- Holds a suction cup in front of a robot's wrist, and lets owners fit a tool of their own instead. Datum: wrist axis; distances forward and up.
- Wrist block: a shelf 36 mm wide at height 0, from 20 to 33 mm forward, with a wall behind it. Two M3 pan-head screws come from above, 26.5 mm forward and 25 mm apart.
- Cup holder: vertical M10 × 1 guide, 52.5 mm forward, threaded from 3.2 to 18.6 mm up. Two thin nuts, 13 mm across flats and 2.5 mm high, clamp it.
- Loads: a 0.1 kg box hanging, or 4 N upward when the cup is pressed in.
- Room: 60 mm wide, up to 75 mm forward.
- Indoors; 200 a year.

An owner's tool needs a fixing that leaves the wrist screws alone. A dovetail groove therefore runs across the underside, 3.6 mm deep and 18 mm wide at its mouth. It is centred on the cup's axis, so another tool works at the same place once the cup holder is out. The groove is open at both ends and the arm swings along it, so the dovetail alone does not keep a tool from sliding out. An M10 screw, put down through the empty guide hole into the tool, must clamp it.

That groove sets the thickness. Above it come a 2.6 mm hexagonal recess for the holder's lower nut and 3.4 mm of print to clamp, 9.6 mm in all. The lower nut cannot turn, so one spanner tightens the upper one.

The plate is 36 mm wide at the wrist screws and widens to 50 mm in front, which gives the groove its length. It starts 0.3 mm clear of the wall.

With 4 N at most, PLA is ample. The plate is printed top down, with support in the screw recesses and the dovetail.

CAD program (build123d, mm):

```python
"""Tool plate. z is up."""

from build123d import *

CUP_REACH = 52.5
LEAD_IN = 0.4
M3_CLEAR = 3.4
M3_HEAD_BORE = 6
BLOCK_HALF = 18
BLOCK_FRONT = -20
TOOL_T, TOOL_HALF, TOOL_FRONT, TOOL_SHOULDER, TOOL_NECK, TOOL_CORNER = 9.6, 25, -70, -37, -29, 3
DOVETAIL_H, DOVETAIL_W, DOVETAIL_MOUTH = 3.6, 23.5, 18
DOVETAIL_ROOT, DOVETAIL_LIP = 1.2, 0.6  # the sharp inside corner and the sharp lip are blunted
TOOL_SCREW_X, TOOL_SCREWS, TOOL_SCREW_SUNK = -26.5, 25, 1.8
SPARE_HOLE_X, SPARE_HOLES, SPARE_HOLE_D = -45, 35, 2
GUIDE_D = 10
HOLDER_NUT_FLATS = 13
HOLDER_NUT_SUNK = 2.6


def mirrored(points):
    """An outline from its half above the x axis."""
    return [*points, *((x, -y) for x, y in reversed(points) if y)]


def level(z):
    return Plane.XY.offset(z)


def through_bore(diameter, depth):
    """The tool for the hole of the holder's guide: down from z = 0, with a lead-in at each mouth."""
    r = diameter / 2
    with BuildPart(mode=Mode.PRIVATE) as hole:
        with BuildSketch(Plane.XZ):
            Polygon((0, 0), (r + LEAD_IN, 0), (r, -LEAD_IN), (r, LEAD_IN - depth), (r + LEAD_IN, -depth), (0, -depth), align=None)
        revolve(axis=Axis.Z)
    return hole.part


flank = [(0, DOVETAIL_MOUTH / 2), (DOVETAIL_LIP, DOVETAIL_MOUTH / 2), (DOVETAIL_H - DOVETAIL_ROOT, DOVETAIL_W / 2), (DOVETAIL_H, DOVETAIL_W / 2)]
with BuildPart() as plate:
    with BuildSketch() as outline:
        Polygon(*mirrored([(BLOCK_FRONT - 0.3, BLOCK_HALF), (TOOL_NECK, BLOCK_HALF), (TOOL_SHOULDER, TOOL_HALF),
                           (TOOL_FRONT + TOOL_CORNER, TOOL_HALF), (TOOL_FRONT, TOOL_HALF - TOOL_CORNER)]), align=None)
        fillet(outline.vertices().group_by(Axis.X)[-1], TOOL_CORNER)
    extrude(amount=TOOL_T)
    with BuildSketch(Plane.XZ):
        Polygon(*((x - CUP_REACH, z) for z, x in mirrored(flank)[::-1]), align=None)
    extrude(amount=TOOL_HALF, both=True, mode=Mode.SUBTRACT)
    with Locations((-CUP_REACH, 0, TOOL_T)):
        add(through_bore(GUIDE_D + 0.4, TOOL_T - DOVETAIL_H - HOLDER_NUT_SUNK), mode=Mode.SUBTRACT)
    with BuildSketch(level(DOVETAIL_H)):  # the holder's lower nut is sunk
        with Locations((-CUP_REACH, 0)):
            RegularPolygon(HOLDER_NUT_FLATS / 2 + 0.2, 6, major_radius=False)
    extrude(amount=HOLDER_NUT_SUNK, mode=Mode.SUBTRACT)
    for side in (1, -1):
        with Locations((TOOL_SCREW_X, side * TOOL_SCREWS / 2, TOOL_T)):
            CounterBoreHole(M3_CLEAR / 2, M3_HEAD_BORE / 2, TOOL_SCREW_SUNK)
        with Locations((SPARE_HOLE_X, side * SPARE_HOLES / 2, TOOL_T)):
            Hole(SPARE_HOLE_D / 2, DOVETAIL_H)

result = plate.part
```
